- First reduction after the motor in the greased gear cases of a robot vacuum cleaner: two wheel drives and one side brush drive. One piece must suit all three.
- Turns freely on a fixed 2 mm steel pin. Heights run from the case's floor in the wheel drives, where the piece has from 0.3 to 11 mm. In the brush drive it lies the other way up: heights run from the lid, and it has from 0 to 10.7 mm.
- Driven by an acetal pinion: module 0.5, 11 teeth, shift +0.3, from 1.2 to 5.2 mm, 14.0 mm away.
- Drives an acetal wheel of module 0.6, shift -0.3, between 6 and 10 mm: 51 teeth at 19.2 mm in the wheel drives, 36 teeth at 14.7 mm in the brush drive.
- Motor speed 5200 rpm; this shaft should run near 1270 rpm.
- Worst load: 41 mNm, when a wheel climbs a sill.
- 300,000 a year.

5200 to 1270 rpm is 4.1:1, so the wheel has 45 teeth against the motor's 11. The centre distances then leave 13 teeth of module 0.6 for the pinion: 0.6 × (13 + 51) / 2 = 19.2 mm, and with 36 teeth 14.7 mm. Wheel and pinion are one moulding, so no joint has to carry the torque.

The pinion's teeth see 41 / 3.9 = 10.5 N, or 10.5 / (3.5 × 0.6 × 0.32) = 16 MPa at the root. PA6 takes that, and it runs quietly against both acetal partners. A positive shift thickens the small pinion's roots.

The wheel is 3.5 mm wide, with a 1.4 mm recess in one face so that its web cools evenly. The pinion is 5.5 mm long and covers its partner with room to float. Overall length is 10 mm in 10.7 mm. The bore is 2.1 mm, and a pin gate feeds the hub.

The part in CadQuery (millimetres):

```python
"""First gear."""

import cadquery as cq
from math import acos, cos, degrees, pi, radians, sin, tan

DRAFT = 0.6
LEAD_IN = 0.3
PIN_D = 2
SHIFT, BACKLASH, PRESSURE_ANGLE = 0.3, 0.16, 20  # shift and backlash in modules
FIRST_WHEEL = (0.5, 45, -SHIFT)
FIRST_PINION = (0.6, 13, SHIFT)


def polar(radius, angle):
    return radius * cos(radians(angle)), radius * sin(radians(angle))


def turned(profile):
    """A profile of (radius, height) points revolved about an upright axis."""
    return cq.Workplane("XZ").polyline(profile).close().revolve(360, (0, 0), (0, 1))


GEAR_BORE, GEAR_LEVELS = PIN_D + 0.1, (0.5, 1.5, 5, 10.5)  # hub, wheel, pinion, end


def teeth(toothing, z0, z1):
    """Involute teeth from z0 to z1, the first of them centred on x."""
    module, count, shift = toothing
    pitch, angle = module * count / 2, radians(PRESSURE_ANGLE)
    base, tip, root = pitch * cos(angle), pitch + module * (1 + shift), pitch - module * (1.25 - shift)

    def involute(a):
        return tan(a) - a

    def at(r, side, k):
        half = (pi / 2 + 2 * shift * tan(angle) - BACKLASH / 2) / count + involute(angle) - involute(acos(min(base / r, 1)))
        return polar(r, 360 * k / count + side * degrees(half))

    middle = (base + tip) / 2
    outline = cq.Workplane("XY", origin=(0, 0, z0)).moveTo(*at(root, -1, 0))
    for k in range(count):
        if k:
            outline = outline.lineTo(*at(root, -1, k))
        outline = (
            outline.lineTo(*at(base, -1, k))
            .threePointArc(at(middle, -1, k), at(tip, -1, k))
            .lineTo(*at(tip, 1, k))
            .threePointArc(at(middle, 1, k), at(base, 1, k))
            .lineTo(*at(root, 1, k))
        )
    return outline.close().extrude(z1 - z0)


wheel = FIRST_WHEEL
pinion = FIRST_PINION

hub, low, high, end = GEAR_LEVELS
web_r = wheel[0] * (wheel[1] / 2 - 4.5)
bore_r = GEAR_BORE / 2

boss = cq.Workplane("YX", origin=(0, 0, low)).circle(4.4 / 2).extrude(low - hub, taper=DRAFT)
recess = turned([(3.4, low), (web_r, low), (web_r - 0.3, low + 1.4), (3.7, low + 1.4)])
# pin hole with a lead-in
bore = turned([(0, hub), (bore_r + LEAD_IN, hub), (bore_r, hub + LEAD_IN), (bore_r, end), (0, end)])

result = (
    teeth(wheel, low, high)
    .union(teeth(pinion, high, end))
    .union(boss)
    .cut(recess)
    .cut(bore)
)
```
